- Guards the end of an air cylinder's steel rod in the parcel, until the customer fits the load.
- Thread: M16 x 1.5 with a 1.2 mm end chamfer.
- A nut is parked on the same thread, its outer face 23.5 mm from the tip.
- Must stay on through drops and shaking, and come off by hand without marking the thread.
- Should be hard to overlook, so that nobody fits a load over it.
- Adds no more than 2 mm to the rod's length.
- 20,000 a year, at a cost of cents.

A soft cap that grips by stretch needs no thread of its own. TPE is moulded with a bore of 15.7 mm at the mouth, narrowing to about 15.3 mm inside. Pushed over the 16 mm thread, it stretches and the crests bite into it. A pull by hand takes it off, and the steel isn't marked.

It covers 22.6 mm of thread and stops 0.9 mm short of the nut, so it can seat fully on the rod's tip. Wall and end are 0.9 mm thick: thin enough to stretch, and adding only 0.9 mm to the length. How well that thin end takes a drop is to be tested.

Half a degree of draft frees it from the mould, which parts at the cap's mouth. The outer edge is rounded by 1.5 mm. Bright red makes it easy to see.

The part in FreeCAD (millimetres):

```python
"""Thread protector. Drawn free: it is stretched over the rod's thread, whose crests bite into it."""

import math

import FreeCAD as App
import Part
from FreeCAD import Vector

CORE_FILLET = 0.6
PROTECTOR_D, PROTECTOR_L, PROTECTOR_EDGE, PROTECTOR_DRAFT = 17.5, 23.5, 1.5, 0.5
PROTECTOR_WALL = 0.9


def protector_body(d, length, edge):
    top_r = d / 2 - length * math.tan(math.radians(PROTECTOR_DRAFT))
    body = Part.makeCone(d / 2, top_r, length)
    top_edges = [e for e in body.Edges if e.CenterOfMass.z > length - 0.01]
    return body.makeFillet(edge, top_edges)


protector = protector_body(PROTECTOR_D, PROTECTOR_L, PROTECTOR_EDGE)
protector = protector.cut(
    protector_body(PROTECTOR_D - 2 * PROTECTOR_WALL, PROTECTOR_L - PROTECTOR_WALL, CORE_FILLET)
)

result = protector
Part.show(result)
```
